The cold chamber of a refrigerated centrifuge needs a liner that passes heat to a cooling coil, collects condensation and can be wiped with 70% ethanol; yearly need 3,000. In mm from the rotor's axis and down from a steel frame, the rotor is 172 across, spans depths 11.5 to 59 and can swing 4 sideways, the coil of 6 mm copper tube is 187.7 across inside, a foam ring 198 to 218 across and 3 thick seals against the frame, and the insulation has room to a 222 diameter and 88.5 depth. Through the floor go an 8 mm drain tube at (-62, 35), an M6 sensor that stands 11 high at (62, 0), and at the centre a 76 mm motor, lifted out for service, round which a rubber boot with an 83 mm neck seals.

Condensation and ethanol meet this liner daily, so it is stainless steel 304, passivated. A round cup in 0.8 mm sheet can be spun over a former, which at 3,000 a year avoids a deep-drawing die. The thin wall also puts little steel between air and coil.

The inside radius is 93 mm. That leaves 7 mm round the rotor, against a swing of 4, and makes the outside 187.6 mm, so the coil slips on with a gap that solder fills. The floor lies 13.5 mm under the rotor, clear of the sensor, and leaves 15 mm below it for insulation. A 5 mm radius between wall and floor can be wiped clean.

The rim turns outward to 218 mm and lies 2 mm under the frame, so the 3 mm foam ring is squeezed by 1 mm. The centre hole of 82 mm passes the motor and grips the boot's neck. Holes for drain and sensor are drilled after spinning, which would distort them.

CAD program (build123d, mm):

```python
"""Bowl. The rotor's axis is z, which points up; the frame's underside, from which the brief measures down, is at z = 222.5."""

from build123d import *

CUT = Mode.SUBTRACT
WALL = 3
DECK = 228
FRAME_T = 2.5
TOP = DECK - WALL
GUARD_TOP = TOP - FRAME_T
BOWL_R, BOWL_T, BOWL_FLOOR, BOWL_RIM, BOWL_HOLE = 93, 0.8, 150, 109, 41  # floor and rim
BOWL_TOP = GUARD_TOP - 2
DRAIN_AT = (-62, 35)
DRAIN_D = 8
PROBE_AT = (62, 0)
BOWL_HOLES = [(DRAIN_AT, DRAIN_D + 0.1), (PROBE_AT, 6.4)]


def outline(*corners):
    """A face through corners (x, y) or (x, y, radius)."""
    area = sum(a[0] * b[1] - a[1] * b[0] for a, b in zip(corners, corners[1:] + corners[:1]))
    with BuildSketch() as face:
        Polygon(*[c[:2] for c in corners[::1 if area > 0 else -1]], align=None)
        for corner in corners:
            if len(corner) == 3:
                fillet(face.vertices().sort_by_distance(corner[:2])[0], corner[2])
    return face.sketch


def bent(line, t, radius=None, side=1):
    """The section of a bent sheet, which lies to the left of the line; the inside radius is t unless given."""
    points, inner = [Vector(p) for p in line], radius or t
    normals = [(b - a).normalized().rotate(Axis.Z, 90) for a, b in zip(points, points[1:])]
    near, far = [], []
    for p, n, m in zip(points, [normals[0], *normals], [*normals, normals[-1]]):
        q, turn = p + (n + m) * (t / (1 + n.dot(m))), n.cross(m).Z
        radii = [(), ()] if abs(turn) < 1e-6 else [(inner + t,), (inner,)][::1 if turn > 0 else -1]
        near.append((p.X, p.Y, *radii[0]))
        far.append((q.X, q.Y, *radii[1]))
    return outline(*[(side * c[0], *c[1:]) for c in near + far[::-1]])


def spun(section):
    """A section (radius, height) turned about z."""
    with BuildPart() as piece:
        with BuildSketch(Plane.XZ):
            add(section)
        revolve()
    return piece.part


def drill(places, d, depth=6):
    """Holes through the sheet at these places of the piece that is being built."""
    with Locations(*places):
        Cylinder(d / 2, 2 * depth, mode=CUT)


BOWL_LINE = [(BOWL_RIM, BOWL_TOP), (BOWL_R, BOWL_TOP), (BOWL_R, BOWL_FLOOR), (0, BOWL_FLOOR)]  # its wetted face
BOWL_RADIUS = 5

with BuildPart() as bowl:
    add(spun(bent(BOWL_LINE, BOWL_T, BOWL_RADIUS)))
    for at, d in [((0, 0), 2 * BOWL_HOLE), *BOWL_HOLES]:
        drill([(*at, BOWL_FLOOR)], d)

result = bowl.part
```
